A chassis slides along a rolled steel post between plastic wear pads. Rolled tube varies in size, so the space behind each pad has to be made up at assembly. Design the piece that fills it.

Requirements:

- Fill a nominal gap of 1.9 mm between a flat steel guide wall, 630 mm high, and the pad. From post to post the gap runs from 0 to 4 mm.
- Back the pad, which is 626 mm long at its rear face and 50.8 mm wide, so that it can't bow.
- Let through four M5 screws on the centre line, 93 and 279 mm either side of mid-length.
- It is clamped and doesn't move. Damp and grinding dust reach it.
- 240 positions a year.

The pad is thin plastic and would bow between its screws if it stood on loose washers. A full-length strip backs it everywhere: 630 by 50.8 mm, as long as the guide wall and as wide as the pad.

Thickness is the only size that changes from post to post, so the outline should work in any sheet. Laser cutting does that without tooling. The nominal strip is 1.9 mm; the same outline cut from thinner or thicker sheet covers the rest of the range, and at zero gap the strip is left out.

Aluminium 5052-H32 resists the damp without paint, whose thickness would upset the fit. Four 5.5 mm holes clear the M5 screws.

CAD program (CadQuery, mm):

```python
"""Pad shim."""

import cadquery as cq

SHIM_T = 1.9
GUIDE_BOTTOM = 380
GUIDE_TOP = 1010
SLIDE_W = 50.8
SLIDE_SCREWS = [(k - 1.5) * 186 for k in range(4)]
CLEARANCE = {4: 4.5, 5: 5.5, 6: 6.6, 10: 11, 12: 13.5, 14: 15.5, 16: 17.5, 20: 22}

result = (
    cq.Workplane("XY")
    .rect(GUIDE_TOP - GUIDE_BOTTOM, SLIDE_W)
    .pushPoints([(x, 0) for x in SLIDE_SCREWS])
    .circle(CLEARANCE[5] / 2)
    .extrude(SHIM_T)
)
```
